Develop a micro servo's middle shell, 10,000 a year (x from mid-body, z from servo's underside, mm). It drops to z 18.3 into a 23.4×12.4 opening on M2 screws 28.5 apart, meets its covers at z 3.5 (round-ended tray 11 wide, centres ±5.4, board at 2.7) and 19.7 (pocket 10.4 wide, centres ±5.8), passes M1.4 screws at x ±10.25, y ±4.75, and shares the lead's grommet at z 3.3 (neck 5.2×2.8, squeezed to 2.4, flange 6.8×4 at x 9.7–10.9). It holds a 10×13 motor losing 1.4 W (−5.4, face 14.4, pinion to 16.15), pins of 1.5 (−0.5, foot 14.9) and 1 (−6, foot 16.6), a 7×2.5 bearing (5.8, foot 12.4) and a Ø9 potentiometer (5.8, top 11.1, 1.4 peg at y 3) on a 2.5 spindle through the bearing, clears gears of 8.2 (−0.5, foot 15.15), 8.8 (−6, 18.2–19) and 9.1 (−0.5, 19.2–20.7), and stops a 1.2 pin circling the bearing at radius 4, tip z 19.5, at ±94° under 0.75 N·m.

Heat, close seats and the stop load all meet in this piece, so it is milled from 6061-T6, from both ends. The motor gets a 10.03 mm bore for bonding, which keeps the glue film thin.

The motor pinion's hole ends at z 16.3. The solid hood above it carries the 1 mm pin, with 0.3 mm left under the pin's seat. The 1.5 mm pin stands in a boss, which lets its seat be 2.1 mm deep. Both seats are 0.02 mm tight. A 7.3 mm way from above leads the bearing to its press seat.

The stop pin runs in a track 1.6 mm wide. Its end takes 0.75 N·m / 4 mm = 188 N on 0.95 x 1.05 mm, or 188 MPa, against a yield of 276.

Five grooves, 1.2 mm wide and 0.5 to 0.6 deep on the flats, save about 0.7 g and add cooling surface. They leave 0.49 mm round the motor, and at the corners they open on the screws. The ears are 1.4 mm thick.

CAD program (CadQuery, mm):

```python
"""Middle case."""

from math import cos, degrees, radians, sin, tan
import cadquery as cq

LENGTH = 23
WIDTH = 12
CORNER_R = 0.8
LOWER_SEAM, UPPER_SEAM = 3.5, 19.7
EDGE_BREAK, CHAMFER = 0.1, 0.15
LEAD_IN, LEAD_ANGLE = 0.3, 30  # length and flank of the cones that lead one part into another
LEAD_W = LEAD_IN * tan(radians(LEAD_ANGLE))
EAR_SPAN, EAR_T, EAR_R = 32, 1.4, 1
EAR_HOLE_D, EAR_HOLE_PITCH = 2.2, 28.5  # clearance for the M2 screws of a micro servo bay, 23.4 x 12.4
GROOVES, GROOVE_Z, GROOVE_W, GROOVE_PITCH = 5, 5.85, 1.2, 2.25
CORE_L, CORE_W, CORE_R = 21.8, 11, 4.5  # the floor of the grooves
OUTPUT_X = 5.8
SCREW_INSET = 1.25
SCREW_HOLE_D = 1.6
SCREWS = [(a * (LENGTH / 2 - SCREW_INSET), b * (WIDTH / 2 - SCREW_INSET)) for a, b in ((1, 1), (-1, 1), (-1, -1), (1, -1))]


def pitch_r(module, count):
    return module * count / 2


# Pitch radii of the gears
MOTOR_PINION, WHEEL_1 = pitch_r(0.2, 9), pitch_r(0.2, 40)
PINION_2, WHEEL_3 = pitch_r(0.25, 9), pitch_r(0.25, 35)
PINION_3, OUTPUT_WHEEL = pitch_r(0.3, 10), pitch_r(0.3, 32)
MIDDLE_X = OUTPUT_X - OUTPUT_WHEEL - PINION_3
END_X = MIDDLE_X - WHEEL_3 - PINION_2
MOTOR_X = MIDDLE_X - WHEEL_1 - MOTOR_PINION
FACE_2 = 0.8
FACE_3 = 1.5
OUTPUT_FACE = 2.6
PRESS = 0.02
RING_PRESS = 0.005
MIDDLE_PIN_D = 1.5
END_PIN_D = 1
SHIM_T = 0.1
FACE_GAP = 0.2
DECK_UNDER, WELL_Z, PIN_FOOT_Z, HOOD_Z = 14.4, 15, 17, 18.1
GEAR_2_Z = HOOD_Z + SHIM_T
GEAR_3_Z = GEAR_2_Z + FACE_2 + FACE_GAP
DECK_Z = GEAR_3_Z + FACE_3
OUTPUT_Z = DECK_Z + FACE_GAP
TRAIN_TOP = OUTPUT_Z + OUTPUT_FACE
MIDDLE_PIN_Z, END_PIN_Z = 14.9, 16.6  # the press sets the pins to height
DECK_SEATS = [(MIDDLE_X, MIDDLE_PIN_D - PRESS, PIN_FOOT_Z, MIDDLE_PIN_Z), (END_X, END_PIN_D - PRESS, HOOD_Z, END_PIN_Z)]  # x, diameter, mouth, floor
PIN_FOOT_D = 2.8
LOWER_BEARING = (2.5, 7, 2.5)
LOWER_BEARING_Z = 12.4
CASE_SEAT_D = LOWER_BEARING[1] - RING_PRESS
LOWER_RELIEF_D = 5.8
RELIEF = 0.1
GUIDE_D, GUIDE_POINT, SPINDLE_HOLE_D = 7.3, 118, 2.8  # a drilled way leads the lower bearing down to its seat
TRAVEL, OVERTRAVEL = 180, 4  # the hard stops lie this far outside the commanded travel
STOP_PIN_D = 1.2
STOP_PIN_L = 4
STOP_PIN_R = 4
STOP_PIN_Z = TRAIN_TOP - STOP_PIN_L
TRACK_W, TRACK_Z = 1.6, STOP_PIN_Z - FACE_GAP  # the stop pin runs in this groove of the deck, and meets its ends
TRACK_ANGLE = TRAVEL / 2 + OVERTRAVEL - degrees((TRACK_W - STOP_PIN_D) / 2 / STOP_PIN_R)
MOTOR_D = 10
POT_PEG_D = 1.4
POT_PEG_Y = 3
POT_PEG_HOLE_H = 0.8
GLUE_GAP, MOTOR_SEAT_D = 0.1, MOTOR_D + 0.03  # the close seat sets the first mesh
BAY_D, BAY_TOP = 9.3, 11.1  # the room for potentiometer, wires and the board's parts
PINION_HOLE_D, PINION_HOLE_TOP = 2.8, 16.3
WELL_D, TRAIN_D = 8.6, 9.5  # the first wheel lies in the well, the second and third in the pocket above it
GEARBOX_PITCH, GEARBOX_D = 2 * OUTPUT_X, 10.4
SPIGOT_PLAY = 0.06  # across both spigots
TRAY_PITCH = -2 * MOTOR_X
TRAY_D = 11
BOARD_Z = 1.9
BOARD_T = 0.8
BOARD_TOP = SPIGOT_Z = BOARD_Z + BOARD_T
CORE_D = 1.2
LEAD_Z = BOARD_TOP + CORE_D / 2
NOTCH_W = 5.2
NOTCH_H = 2.4
LIP, FLANGE_T, FLANGE_R = 0.8, 1.2, 0.4  # the grommet's flange stands out by the lip all round the notch
FLANGE_W, FLANGE_H, FLANGE_FACE = NOTCH_W + 2 * LIP, NOTCH_H + 2 * LIP, (TRAY_PITCH + TRAY_D) / 2
FLANGE_X, FLANGE_POCKET_L, FLANGE_POCKET_W = FLANGE_FACE - FLANGE_T, 2.8, FLANGE_W + 0.1


def block(length, width, r, z, height):
    """A block with rounded corners that stands at height z."""
    return cq.Workplane(origin=(0, 0, z)).rect(length, width).extrude(height).edges("|Z").fillet(r)


def slot(x_from, x_to, d, z, height, taper=0):
    """A round-ended block between two centres."""
    outline = cq.Workplane(origin=((x_from + x_to) / 2, 0, z)).slot2D(x_to - x_from + d, d)
    return outline.extrude(height, taper=taper) if taper else outline.extrude(height)


def cylinder(x, y, d, z, top):
    return cq.Workplane(origin=(x, y, z)).circle(d / 2).extrude(top - z)


def turned(x, points):
    """A profile of radii and heights, revolved about the upright axis at x."""
    return cq.Workplane("XZ", origin=(x, 0, 0)).polyline(points).close().revolve(360, (0, 0), (0, 1))


def seat(x, d, mouth, floor, lead=LEAD_IN):
    """The room of a round seat at x, with a lead-in at its mouth."""
    way, wider = (1 if floor > mouth else -1), lead * tan(radians(LEAD_ANGLE))
    return turned(x, [(0, mouth), (d / 2 + wider, mouth), (d / 2, mouth + way * lead), (d / 2, floor), (0, floor)])


def grommet_room():
    """The notch for the grommet's neck, and the square-shouldered pocket for its flange; each lower shell has half of it."""
    notch = cq.Workplane(origin=(LENGTH / 2, 0, LEAD_Z)).box(2 * (LENGTH / 2 - FLANGE_X), NOTCH_W, NOTCH_H)
    flange = block(FLANGE_POCKET_L, FLANGE_POCKET_W, FLANGE_R, LEAD_Z - FLANGE_H / 2, FLANGE_H)
    return notch.union(flange.translate((FLANGE_FACE - FLANGE_POCKET_L / 2, 0, 0)))


case = block(LENGTH, WIDTH, CORNER_R, LOWER_SEAM, UPPER_SEAM - LOWER_SEAM)

# Mounting ears
ear_holes = (
    cq.Workplane(origin=(0, 0, UPPER_SEAM))
    .pushPoints([(-EAR_HOLE_PITCH / 2, 0), (EAR_HOLE_PITCH / 2, 0)])
    .circle(EAR_HOLE_D / 2)
    .extrude(-EAR_T)
)
ears = block(EAR_SPAN, WIDTH, EAR_R, UPPER_SEAM - EAR_T, EAR_T).cut(ear_holes)
case = case.union(ears).faces(">Z").edges().chamfer(EDGE_BREAK)

# Cooling grooves, cut bright after anodising; at the corners they pass behind the screws
groove = (
    cq.Workplane(origin=(0, 0, GROOVE_Z))
    .rect(LENGTH + 2, WIDTH + 2)
    .extrude(GROOVE_W)
    .cut(block(CORE_L, CORE_W, CORE_R, GROOVE_Z, GROOVE_W))
)
for k in range(GROOVES):
    case = case.cut(groove.translate((0, 0, k * GROOVE_PITCH)))

# Spigot for the bottom cover, and the deck, which is the spigot for the top cover
case = case.union(slot(-TRAY_PITCH / 2, TRAY_PITCH / 2, TRAY_D - SPIGOT_PLAY, SPIGOT_Z, LOWER_SEAM - SPIGOT_Z))
case = case.union(slot(-GEARBOX_PITCH / 2, GEARBOX_PITCH / 2, GEARBOX_D - SPIGOT_PLAY, UPPER_SEAM, DECK_Z - UPPER_SEAM))

# Bay, motor seat, and the holes for the motor's pinion and the potentiometer's peg
case = (
    case.cut(slot(MOTOR_X, OUTPUT_X, BAY_D, SPIGOT_Z, BAY_TOP - SPIGOT_Z))
    .cut(slot(MOTOR_X, OUTPUT_X, BAY_D + 2 * LEAD_W, SPIGOT_Z, LEAD_IN, LEAD_ANGLE))
    .cut(seat(MOTOR_X, MOTOR_SEAT_D, SPIGOT_Z, DECK_UNDER))
    .cut(cylinder(MOTOR_X, 0, PINION_HOLE_D, DECK_UNDER, PINION_HOLE_TOP))
    .cut(cylinder(OUTPUT_X, POT_PEG_Y, POT_PEG_D + GLUE_GAP, BAY_TOP, BAY_TOP + POT_PEG_HOLE_H))
    .cut(grommet_room())
)

# Pocket of the second and third wheels
case = case.cut(slot(-GEARBOX_PITCH / 2, MIDDLE_X, TRAIN_D, HOOD_Z, DECK_Z - HOOD_Z))

# Well of the first wheel, round the middle pin's boss; it opens the side of the pinion's hole and leaves a hood over it
case = case.cut(cylinder(MIDDLE_X, 0, WELL_D, WELL_Z, HOOD_Z))
case = case.union(cylinder(MIDDLE_X, 0, PIN_FOOT_D, WELL_Z, PIN_FOOT_Z))

# Seat of the lower bearing, with its way from above, and the hole to the potentiometer
guide_end = WELL_Z - (GUIDE_D - CASE_SEAT_D) / 2 / tan(radians(GUIDE_POINT / 2))
case = case.cut(
    turned(
        OUTPUT_X,
        [
            (0, DECK_Z),
            (GUIDE_D / 2, DECK_Z),
            (GUIDE_D / 2, WELL_Z),
            (CASE_SEAT_D / 2, guide_end),
            (CASE_SEAT_D / 2, LOWER_BEARING_Z),
            (LOWER_RELIEF_D / 2, LOWER_BEARING_Z),
            (LOWER_RELIEF_D / 2, LOWER_BEARING_Z - RELIEF),
            (SPINDLE_HOLE_D / 2, LOWER_BEARING_Z - RELIEF),
            (SPINDLE_HOLE_D / 2, BAY_TOP),
            (0, BAY_TOP),
        ],
    )
)

# Track of the stop pin
inner, outer = STOP_PIN_R - TRACK_W / 2, STOP_PIN_R + TRACK_W / 2
c, s = cos(radians(TRACK_ANGLE)), sin(radians(TRACK_ANGLE))
track = (
    cq.Workplane(origin=(OUTPUT_X, 0, TRACK_Z))
    .moveTo(outer * c, -outer * s)
    .threePointArc((outer, 0), (outer * c, outer * s))
    .threePointArc((STOP_PIN_R * c - TRACK_W / 2 * s, STOP_PIN_R * s + TRACK_W / 2 * c), (inner * c, inner * s))
    .threePointArc((inner, 0), (inner * c, -inner * s))
    .threePointArc((STOP_PIN_R * c - TRACK_W / 2 * s, -STOP_PIN_R * s - TRACK_W / 2 * c), (outer * c, -outer * s))
    .close()
    .extrude(DECK_Z - TRACK_Z)
)
case = case.cut(track)

# Seats of the gear pins
for sizes in DECK_SEATS:
    case = case.cut(seat(*sizes, CHAMFER))

screw_holes = (
    cq.Workplane(origin=(0, 0, SPIGOT_Z))
    .pushPoints(SCREWS)
    .circle(SCREW_HOLE_D / 2)
    .extrude(DECK_Z - SPIGOT_Z)
)
case = case.cut(screw_holes)

result = case
```
